Please design the running surface of a small mecanum roller. The wheel is 60 mm across. Roller axes lie 24.3 from the axle, at 45 degrees to it, nine to a wheel.

The tyre sits on a polypropylene core 26.4 long, 5.0 across in the middle and tapering evenly to 3.8 at each end. The core's end faces run against the hub, and the tyre must not rub there. Measured from the roller's middle, the hub leaves a tapering room of radius 6.3 at 2 mm and 4.55 at 13.35 mm.

A roller may carry 6 N on a smooth classroom floor. It must grip, roll quietly and never creep along its core. The wheel should run round as contact passes from roller to roller. We use 18,000 a year.

Grip and quiet running call for a soft skin, and 18,000 a year call for a mould. I mould TPE straight over the core. The core is thickest in the middle, so the tyre is keyed and cannot slide off either end.

The outside is a barrel, 11.4 across in the middle and 8.2 at the ends, drawn as one arc. With the axis 24.3 out and skewed 45 degrees, that arc follows the 60 mm wheel circle within about 0.05 mm. Each roller covers its full 40 degrees, so the next one takes over without a gap.

The tyre is 26 long and leaves 0.2 of core bare at each end, so the hard core takes the end thrust. The ends clear the hub's room by 0.5. The barrel comes closest about 8 from the middle, where its radius is 5.10 in a room of 5.37, which leaves 0.27. The wall is 3.2 in the middle and 2.2 at the ends.

CAD program (build123d, mm):

```python
"""Roller tyre."""

from build123d import *

ROLLER_R, ROLLER_END_R, ROLLER_L = 5.7, 4.1, 26
CORE_L = 26.4
CORE_R = 2.5
CORE_END_R = 1.9


def core_radius(z):
    return CORE_R - (CORE_R - CORE_END_R) * abs(z) / (CORE_L / 2)


end = ROLLER_L / 2
with BuildPart() as tyre:
    with BuildSketch(Plane.XZ):
        with BuildLine():
            ThreePointArc((ROLLER_END_R, -end), (ROLLER_R, 0), (ROLLER_END_R, end))
            Polyline((ROLLER_END_R, end), *[(core_radius(z), z) for z in (end, 0, -end)], (ROLLER_END_R, -end))
        make_face()
    revolve()

result = tyre.part
```
